- One sheet of the core of a small three-phase motor with twelve coils round a fourteen-pole rotor.
- Thirty-four sheets make a core 11.5 to 12.5 mm tall; 6,800 sheets a year.
- Dimensions from the motor axis: a sleeve 60.4 mm across passes through the core, and a can of 81.2 mm bore surrounds it. The can has half-round ribs, 1.3 mm in diameter, centred 40.5 mm out at 90°, 210° and 330°.
- Coils sit on teeth at 0°, 30° and so on. Each starts 32.3 mm out, is 4.3 mm deep radially and 13.4 mm wide, round a 7 mm opening. Insulation and play take 1 mm on each side of a tooth and 1.15 mm at the outer wall of the slot.
- The 1 mm wire is wound in from the bore.
- Each tooth carries about 0.058 mWb, alternating at 350 Hz.
- Potted in epoxy, in a motor that runs under water.

At 350 Hz thick iron would heat up from eddy currents, so the sheet is 0.35 mm electrical steel, bought with its insulating coat. 34 sheets stack to 11.9 mm. The outline is laser cut, which needs no die, and blackening covers the cut edges.

The 7 mm opening less insulation leaves a 5 mm tooth: 0.058 mWb over 5 × 11.9 mm is about 1.0 T.

A coil's outer corner lies √(36.6² + 6.7²) = 37.2 mm from the axis. Adding 1.15 mm puts the slot's outer wall at 38.4 mm. With 81 mm outside, that leaves a 2.1 mm yoke, which carries half the tooth's flux at about 1.2 T.

The shoes are 12.6 mm wide to gather flux, yet leave about 3.4 mm between them for the wire. Three notches of 1.6 mm diameter take the can's ribs. They lie behind teeth, where the iron is deepest.

The model, in CadQuery:

```python
"""Stator lamination."""

import math
import cadquery as cq

SLOTS, STATOR_BORE, YOKE_BORE, STATOR_D = 12, 60.6, 76.8, 81
SHEET = 0.35
TOOTH_WIDTH, SHOE_WIDTH, SHOE_BACK, SHOE_DEPTH, SLOT_RADIUS = 5, 12.6, 31.3, 3, 0.4
NOTCHES, NOTCH_D = 3, 1.6


def iron():
    """The stator's teeth, shoes and yoke."""
    tooth_end = (YOKE_BORE + STATOR_D) / 4
    yoke = cq.Workplane("XY").circle(STATOR_D / 2).circle(YOKE_BORE / 2).extrude(SHEET)
    teeth = (
        cq.Workplane("XY")
        .polarArray((SHOE_BACK + tooth_end) / 2, 0, 360, SLOTS)
        .rect(tooth_end - SHOE_BACK, TOOTH_WIDTH)
        .extrude(SHEET)
    )
    shoes = (
        cq.Workplane("XY")
        .polarArray(SHOE_BACK - SHOE_DEPTH / 2, 0, 360, SLOTS)
        .rect(SHOE_DEPTH, SHOE_WIDTH)
        .extrude(SHEET)
    )
    bore = cq.Workplane("XY").circle(STATOR_BORE / 2).extrude(SHEET)
    return yoke.union(teeth).union(shoes).cut(bore)


def make_lamination():
    notches = (
        cq.Workplane("XY")
        .polarArray(STATOR_D / 2, 90, 360, NOTCHES)
        .circle(NOTCH_D / 2)
        .extrude(SHEET)
    )
    return (
        iron()
        .edges("|Z")
        .filter(lambda e: math.hypot(e.Center().x, e.Center().y) < YOKE_BORE / 2 + 0.1)
        .fillet(SLOT_RADIUS)
        .cut(notches)
    )


result = make_lamination()
```
